This gear passes the base motor's torque to the hollow input of a robot's main reducer. Heights are from the input's end face.

- Input: spigot 62 mm across and 3 mm high; six M5 threads, 13 mm deep, on a 71 mm circle.
- Motor pinion: 20 teeth, module 2, 20° pressure angle, on a shaft 94 mm from the gear's axis. Its teeth run from −1 to 15 mm.
- Reduction between them: 3.7:1.
- A fixed tube, 55 mm across, passes through the middle.
- Chamber: 160 mm across, with its roof at 26 mm.
- Torque on this gear: 24 N m rated, 70 N m peak, in both directions, at up to 780 rpm in grease.
- Yearly need: 200.

The ratio and the pinion fix 74 teeth of module 2. That makes the gear 152 mm across, with 4 mm to the chamber wall.

The face is 14 mm wide, so the pinion overlaps it by 1 mm on each side and small height errors cost no contact. At peak, the teeth carry 70 / 0.074 = 946 N. Bending stress is about 946 / (14 × 2 × 0.43) = 79 MPa, which is low for case-hardened 16MnCr5; the hard case is there for wear. Each tooth gap is 0.1 mm wider than half the pitch, for backlash.

A flat disc without a hub is enough, because the ground 62 mm bore centres it on the spigot. Six M5 screws at 6 kN hold 6 × 6,000 × 0.15 × 0.0355 = 192 N m by friction. Their 5.5 mm holes leave only 1.75 mm to the bore, a result of the given circle.

CAD program (CadQuery, mm):

```python
"""J1 centre gear."""

import math
import cadquery as cq

J1_MODULE, J1_TEETH = 2, 74
PRESSURE, BACKLASH = math.radians(20), 0.1
J1_GEAR_W = 14
BORE = 62
EDGE = 0.3
SCREW_PCD, SCREW_COUNT, SCREW_CLEAR = 71, 6, 5.5


def polar(r, angle):
    return r * math.cos(angle), r * math.sin(angle)


def half_gap(module, pitch, r):
    """Half the angle of an involute tooth gap at radius r."""
    involute = lambda a: math.tan(a) - a
    return (math.pi * module / 4 + BACKLASH / 2) / pitch - involute(PRESSURE) + involute(math.acos(min(pitch * math.cos(PRESSURE) / r, 1)))


def flank_radii(module, pitch):
    """Root, foot, middle and top of a flank."""
    foot, top = max(pitch * math.cos(PRESSURE), pitch - module), pitch + 1.1 * module
    return pitch - 1.25 * module, foot, (foot + top) / 2, top


pitch = J1_MODULE * J1_TEETH / 2
root, foot, middle, top = flank_radii(J1_MODULE, pitch)
point = lambda r, side: polar(r, side * half_gap(J1_MODULE, pitch, r))

blank = (
    cq.Workplane("XY")
    .circle(pitch + J1_MODULE)
    .circle(BORE / 2)
    .extrude(J1_GEAR_W)
    .faces("<Z or >Z")
    .edges()
    .chamfer(EDGE)
)

# One tooth gap
gap = (
    cq.Workplane("XY")
    .moveTo(*point(root, -1))
    .lineTo(*point(foot, -1))
    .threePointArc(point(middle, -1), point(top, -1))
    .lineTo(top + J1_MODULE, 0)
    .lineTo(*point(top, 1))
    .threePointArc(point(middle, 1), point(foot, 1))
    .lineTo(*point(root, 1))
    .close()
    .extrude(J1_GEAR_W)
    .val()
)
gaps = (
    cq.Workplane("XY")
    .polarArray(0, 180 / J1_TEETH, 360, J1_TEETH)
    .eachpoint(lambda loc: gap.moved(loc))
)

result = (
    blank
    .cut(gaps)
    .copyWorkplane(cq.Workplane("XY", origin=(0, 0, J1_GEAR_W)))
    .polarArray(SCREW_PCD / 2, 0, 360, SCREW_COUNT)
    .hole(SCREW_CLEAR)
)
```
